- Carries both fins of a drone's V-tail on the end of its tail tube.
- Datum: the point on the middle plane where the two fin spars' axes cross.
- Tail tube: 25 mm diameter, running fore and aft and rising 1.2° toward its aft end, its axis 0.9 mm above the datum. It ends 7 mm behind the spars' plane.
- Fin spars: 8 mm diameter, rising at 45° to each side. Each starts 14 mm from the datum; the fin's root face is at 48 mm.
- Each spar has a blind hole in its underside, 3.4 mm wide and 2 mm deep, 24 mm from the datum.
- Fin dowels: one of 4 mm diameter in each fin, 78 mm ahead of the spar. It slides into the foam cone and keeps the fin from turning about its spar.
- Surroundings: a hollow foam tail cone, about 49 mm wide and 48 mm high here, with faired fin roots about 16 mm thick. The outside must be flush with them. 20 mm is free along the tube.
- Air load: 18 N square to each fin, 215 mm from the datum.
- Fins must come off with one hand tool and go back without shake. 300 a year.

Shake at the fin is what I design against. Each spar has 34 mm inside its arm. The 18 N, acting 167 mm beyond the root face, presses with about 88 N at the spar's inner end and 106 N at the mouth. I therefore carry the arms right out to the fin roots and use the whole length.

The shape follows the cone's skin, with two seats at 45° and a bore across them. Printing it in nylon powder avoids a mould with several slides for 300 pieces. Printed holes are not accurate enough for the spars, so the seats are drilled and reamed afterwards to 8.03 mm.

The yoke is 14 mm thick, which leaves 3 mm beside each spar. The tube's bore is 25.2 mm, for glue, and a foot below it fills the inside of the cone. Under each arm a 7 mm counterbore leads to a threaded insert. One M3 screw there enters the spar's blind hole and keeps the fin from sliding off; the dowel keeps it from turning.

CAD program (CadQuery, mm):

```python
"""Tail socket. A yoke on the tail tube's end, flush with the skin, whose arms seat the fin spars right out to the fins' roots.

The origin is the aircraft's, with x to the left, y aft and z up; the brief's datum lies at (0, 890, 213).
"""

import math
import cadquery as cq

BODY = [
    (-312, 30, 182, 11, 9, 212, 209, 28, 23, 153),
    (-295, 41, 187, 9, 8, 220, 213, 38, 31, 147),
    (-274, 52, 196, 6, 7, 229, 219, 48, 39, 140),
    (-230, 69, 212, 5, 6, 246, 234, 64, 52, 129),
    (-172, 81, 229, 5, 6, 263, 252, 76, 62, 120),
    (-98, 92, 242, 5, 6, 277, 267, 86, 68, 114),
    (-60, 99, 247, 5, 6, 282, 272, 90, 70, 112),
    (-27, 109, 253, 5, 6, 285, 276, 93, 71, 112),
    (-8, 121, 257, 6, 7, 287, 279, 95, 72, 112),
    (10, 137, 259, 8, 9, 288, 281, 96, 72, 112),
    (25, 146, 261, 9, 12, 289, 283, 97, 73, 112),
    (50, 151, 262, 14, 14, 289, 285, 97, 74, 112),
    (90, 152, 265, 15, 16, 289, 286, 98, 75, 112),
    (150, 152, 263, 14, 13, 287, 282, 98, 75, 112),
    (200, 150, 260, 11, 9, 284, 275, 97, 75, 112),
    (240, 146, 257, 7, 5, 281, 269, 96, 74, 112),
    (270, 136, 255, 3, 4, 279, 265, 95, 73, 112),
    (295, 120, 252, 3, 4, 277, 263, 93, 72, 112),
    (320, 104, 249, 5, 6, 275, 263, 89, 71, 112),
    (360, 91, 244, 7, 9, 272, 262, 83, 68, 112),
    (400, 83, 239, 11, 13, 269, 261, 77, 61, 116),
    (460, 73, 232, 14, 15, 265, 259, 68, 51, 134),
    (540, 61, 225, 16, 16, 259, 254, 57, 42, 157),
    (650, 46, 220, 15, 14, 253, 249, 43, 33, 175),
    (760, 33, 217, 13, 11, 247, 244, 31, 25, 186),
    (880, 25, 217, 11, 9, 242, 239, 23, 19, 193),
    (960, 19, 219, 8, 6, 237, 235, 17, 14, 202),
    (990, 12, 220, 5, 4, 232, 231, 11, 9, 209),
    (1000, 6, 220, 2, 2, 226, 225, 5, 4, 214),
]
TAIL_SEAM_Y = 540
TAIL_END_Y = 1000
TAIL_WALL = 4.5
FIN_SPAN, FIN_NOSE, FIN_CHORD = (48, 397), (780, 886), (199, 105)  # ruddervator
FIN_FAIRING = [(8, -5, 0.135), (28, -2, 0.108), (48, 0, 0.09)]  # x, shift of the nose, thickness
FIN_Z, FIN_DIHEDRAL = 213, 45
TRAILING_EDGE = 3  # blunt, for the foam to fill it
GLUE = 0.1
FIN_SPAR_Y = 890
FIN_SPAR_D = 8
FIN_SPAR_X = (14, 215)
FIN_SPAR_PLAY = 0.03
FIN_SCREW_X = 24
FIN_SCREW_SEAT = -8.5
SOCKET_T, SOCKET_FLOOR = 14, 207  # the tail socket fills a slot across the cone and both fin roots
INSERT_D = 4
INSERT_LENGTH = 4
PLY = 3
M3_CLEAR = 3.4
STIFFENER_D = 25
STIFFENER_Y = (355, 897)
STIFFENER_Z = (203, 214)
ON_FIN = cq.Location(cq.Vector(0, 0, FIN_Z), cq.Vector(0, 1, 0), -FIN_DIHEDRAL)


def slab(x0, x1, y0, y1, z0, z1):
    return cq.Workplane("XY", origin=(x0, y0, z0)).box(x1 - x0, y1 - y0, z1 - z0, centered=False)


def spread(a, b, count):
    return [a + (b - a) * k / (count - 1) for k in range(count)]


def row_at(rows, at):
    """The row at a place between the given ones, on curves that never overshoot them."""
    keys = [r[0] for r in rows]
    k = min(max(sum(key <= at for key in keys) - 1, 0), len(rows) - 2)
    h = keys[k + 1] - keys[k]
    t = (at - keys[k]) / h

    def slope(i, c):
        p, q = ((rows[j + 1][c] - rows[j][c]) / (keys[j + 1] - keys[j]) for j in (max(i - 1, 0), min(i, len(rows) - 2)))
        return 2 * p * q / (p + q) if p * q > 0 else 0

    return [(1 + 2 * t) * (1 - t) ** 2 * rows[k][c] + t * (1 - t) ** 2 * h * slope(k, c)
            + t * t * (3 - 2 * t) * rows[k + 1][c] + t * t * (t - 1) * h * slope(k + 1, c) for c in range(1, len(rows[0]))]


def arch(y, half):
    """A curve across the body, from one half of its control polygon."""
    poles = [cq.Vector(x, y, z) for x, z in half] + [cq.Vector(-x, y, z) for x, z in half[-2::-1]]
    spans = len(poles) - 3
    # the cubic B-spline's points at its knots, which fix it together with its end tangents
    points = [poles[0]]
    for i in range(1, spans):
        before, after = min(i, 2), min(spans - i, 2)
        a = (poles[i] + poles[i + 1] * before) * (1 / (1 + before))
        b = (poles[i + 1] * after + poles[i + 2]) * (1 / (1 + after))
        points.append((a + b) * 0.5)
    points.append(poles[-1])
    tangents = [(poles[1] - poles[0]) * 3, (poles[-1] - poles[-2]) * 3]
    return cq.Edge.makeSpline(points, tangents=tangents, parameters=list(range(spans + 1)), scale=False)


def body_section(y, wall=0):
    """A shallow dome above the crease, flanks that lean in below it. With wall: the room inside, which leaves the wing roots solid."""
    w, zc, up, down, top, shoulder, flank, belly, keel = row_at(BODY, y)
    if wall:
        w = flank + 7 * math.tanh((w - flank) / 7) - 1.3 * wall
        zc, top, shoulder, keel = zc - 0.25 * wall, top - 1.05 * wall, shoulder - 1.1 * wall, keel + 1.05 * wall
        flank, belly, up = min(flank - 1.1 * wall, w - 1), belly - wall, 0.8 * up
    over, lip = w - flank, zc - down
    deep = lip - keel
    upper = [(w, zc), (w, zc + 0.6 * up), (0.94 * w, zc + up), (0.8 * w, (zc + up + shoulder) / 2), (0.6 * w, shoulder), (0.3 * w, top), (0, top)]
    lower = [(w, zc), (w, zc - down / 2), (w - 0.2 * over, lip), (w - 0.7 * over, lip - 0.02 * deep), (flank, lip - 0.1 * deep),
             (0.6 * flank + 0.4 * belly, lip - 0.45 * deep), (0.1 * flank + 0.9 * belly, keel + 0.2 * deep), (0.85 * belly, keel), (0.4 * belly, keel), (0, keel)]
    return cq.Wire.assembleEdges([arch(y, upper), arch(y, lower)])


def body_loft(y0, y1, wall=0, step=16):
    sections = [body_section(y, wall) for y in spread(y0, y1, round((y1 - y0) / step) + 1)]
    return cq.Workplane(obj=cq.Solid.makeLoft(sections))


def station(x):
    """The fin's nose's y and its chord at x."""
    t = (x - FIN_SPAN[0]) / (FIN_SPAN[1] - FIN_SPAN[0])
    return [a + (b - a) * t for a, b in (FIN_NOSE, FIN_CHORD)]


def height(f, side, chord, thick, edge=TRAILING_EDGE):
    """NACA four-digit section with a blunt trailing edge: z at the share f of the chord, above (1) or below (-1)."""
    half = 5 * thick * (0.2969 * math.sqrt(f) - 0.126 * f - 0.3516 * f**2 + 0.2843 * f**3 - 0.1036 * f**4)
    return side * (chord * half + f * edge / 2)


def foil(chord, thick, count=14):
    shares = [(k / count) ** 2 for k in range(count + 1)]
    return [(f * chord, height(f, side, chord, thick)) for side, run in ((1, shares[::-1]), (-1, shares[1:])) for f in run]


def fairing_section(x, back, thick):
    nose, chord = station(x)
    points = [cq.Vector(x, nose + back + u, v) for u, v in foil(chord - back, thick)]
    spline = cq.Edge.makeSpline(points, parameters=list(range(len(points))))
    return cq.Wire.assembleEdges([spline, cq.Edge.makeLine(points[-1], points[0])])


def on_stiffener(y):
    """The point of the tail tube's axis at y."""
    (y0, y1), (z0, z1) = STIFFENER_Y, STIFFENER_Z
    return cq.Vector(0, y, z0 + (z1 - z0) * (y - y0) / (y1 - y0))


def tail_cone_outside():
    fairing = cq.Workplane(obj=cq.Solid.makeLoft([fairing_section(*row) for row in FIN_FAIRING]).moved(ON_FIN))
    return body_loft(TAIL_SEAM_Y + PLY, TAIL_END_Y, step=12).union(fairing).union(fairing.mirror("YZ"))


def tail_cone_room(gap=0):
    return body_loft(TAIL_SEAM_Y - 3, FIN_SPAR_Y + 10, TAIL_WALL + gap, 40)


x, y, seat = FIN_SCREW_X, FIN_SPAR_Y, FIN_SCREW_SEAT
y0, y1 = y - SOCKET_T / 2, y + SOCKET_T / 2
foot = tail_cone_room(GLUE).intersect(slab(-40, 40, y0, y1, 180, SOCKET_FLOOR + 2))
socket = tail_cone_outside().intersect(slab(-80, 80, y0, y1, SOCKET_FLOOR, 300)).union(foot)

start, end = on_stiffener(y - SOCKET_T), on_stiffener(y + SOCKET_T)
socket = socket.cut(cq.Workplane(obj=cq.Solid.makeCylinder((STIFFENER_D + 0.2) / 2, (end - start).Length, start, end - start)))

# spar seat and screw holes, in the left fin's frame
spar_end = FIN_SPAR_X[0] - 4
bores = [
    cq.Workplane("YZ", origin=(spar_end, y, 0)).circle((FIN_SPAR_D + FIN_SPAR_PLAY) / 2).extrude(FIN_SPAN[0] + 1 - spar_end)
]
for z0, z1, d in ((-24, seat, 7), (seat, seat + INSERT_LENGTH, INSERT_D), (seat, 0, M3_CLEAR)):
    bores.append(cq.Workplane("XY", origin=(x, y, z0)).circle(d / 2).extrude(z1 - z0))
for bore in bores:
    left = cq.Workplane(obj=bore.val().moved(ON_FIN))
    socket = socket.cut(left).cut(left.mirror("YZ"))

result = socket
```
